Between the body and the deck of a robot cart is a slit through which two laser scanners look. Four posts hold the deck, and a loose cable lies among them. Two equal screens, one from the front and one from the rear, must enclose posts and cable.

Datum: lid top, at the cart's centre. For the front screen:
- Posts 20 mm square, 37.5 high, centred at x −165 and 165, y 0, and at x 0, y −135. Each has an M4 thread in its front face at mid-height.
- The cable loop reaches x ±70, y −70.
- The posts bear on the deck's rails, 25 mm square, which run along x at y ±135 and along y at x ±165. Between the rails the deck's underside is 62.5 above the lid. The cable, 4 mm thick, comes in through the front rail at x 37, 52.5 up.
- Scanner at x 0, y −260, 66 mm diameter, sweeping 270° forward. Its blind sector is 45° either side of straight back; keep inside it.
- Drips, leaves, hands. 60 a year.

The scanner's blind sector and the three posts leave a wedge, so the screen is a shallow V with its nose towards the scanner. It is one strip of 1.5 mm 304 with four open bends of about 44°, which a press brake makes without special tools.

A flat tab at each end and a 26 mm flat at the nose lie on the posts' front faces. An M4 screw in each holds it. The ends reach x ±175, level with the posts' outer sides. Seen from the scanner that is atan(175 / 248) = 35°, well inside 45°, and the nose stays 80 mm behind the scanner's body.

Under the rails the strip is 36.9 mm high, 0.3 mm short at top and bottom, so the posts carry the deck and the screen never does. The sloping walls pass outside the cable loop.

Between the rails the deck is 25 mm higher than the posts, so a strip of one height would leave a slit of 62.5 − 37.2 = 25.3 mm open over each sloping wall, and leaves and fingers would get in to the cable. The blank is therefore cut 20 mm taller on both slopes, from x 45 to x 145 on either side. That leaves 5.3 mm under the deck for its sag, less than 10 mm beside the rails, and the cable's way in at x 37.

The model, in CadQuery:

```python
"""Shroud. Half of the diamond between the posts; its walls lie in the scanners' blind sectors.

z = 0 is the ground, 327 mm below the lid's top; x and y are measured from the cart's centre.
"""

import math
import cadquery as cq

SKIN = 1.5
BEND_R = 1.5
SEAM = 0.3  # between neighbouring covers
CLEAR = {2.5: 2.7, 3: 3.4, 4: 4.5, 5: 5.5, 6: 6.6, 8: 9}
DECK_TOP = 391
DECK_UNDER = DECK_TOP - SKIN
RAIL = 25
RAIL_X = 165
RAIL_Y = 135
POST = 20
RAIL_BOTTOM = DECK_UNDER - RAIL
BODY_TOP = 327
POST_H = RAIL_BOTTOM - BODY_TOP
SHROUD_TAB, SHROUD_NOSE = 24, 13
SHROUD_RISE, SHROUD_RISE_X = 20, (145, 45)  # the slopes stand taller between the deck's rails

SHROUD_HOLES = [(x, BODY_TOP + POST_H / 2) for x in (-RAIL_X, 0, RAIL_X)]

tab, nose, tip = -POST / 2, -RAIL_Y - POST / 2, RAIL_X + POST / 2
path = [(tip, tab), (tip - SHROUD_TAB, tab), (SHROUD_NOSE, nose)]
bend = cq.Vector(*path[1])
way = (cq.Vector(*path[2]) - bend).normalized()
first, last = (bend + way * ((x - bend.x) / way.x) for x in SHROUD_RISE_X)
out = cq.Vector(-way.y, way.x) * SKIN
rise = [first, last, last + out, first + out]  # its ends are square to the sheet, as the blank is cut

# the sheet's front face, with its corners on the mitres of the bends
mitre = SKIN * math.tan(math.atan2(-way.y, -way.x) / 2)
front = [(tip, tab - SKIN), (path[1][0] + mitre, tab - SKIN), (SHROUD_NOSE + mitre, nose - SKIN)]
profile = (
    path
    + [(-x, y) for x, y in path[::-1]]
    + [(-x, y) for x, y in front]
    + front[::-1]
)

base = cq.Workplane("XY", origin=(0, 0, BODY_TOP + SEAM))
height = POST_H - 2 * SEAM


def bend_edges(body):
    """The upright edges, without those at the sheet's two ends."""
    return body.edges("|Z").filter(lambda e: abs(e.Center().x) < tip - 1)


shroud = base.polyline(profile).close().extrude(height)
# insides of the bends, then their outsides
shroud = bend_edges(shroud).edges("not (>Y or <Y)").fillet(BEND_R)
shroud = bend_edges(shroud).edges(">Y or <Y").fillet(BEND_R + SKIN)

slope = base.polyline([(p.x, p.y) for p in rise]).close().extrude(height + SHROUD_RISE)
shroud = shroud.union(slope).union(slope.mirror("YZ"))

holes = cq.Workplane("XZ").pushPoints(SHROUD_HOLES).circle(CLEAR[4] / 2).extrude(-nose + 2 * SKIN)
result = shroud.cut(holes)
```
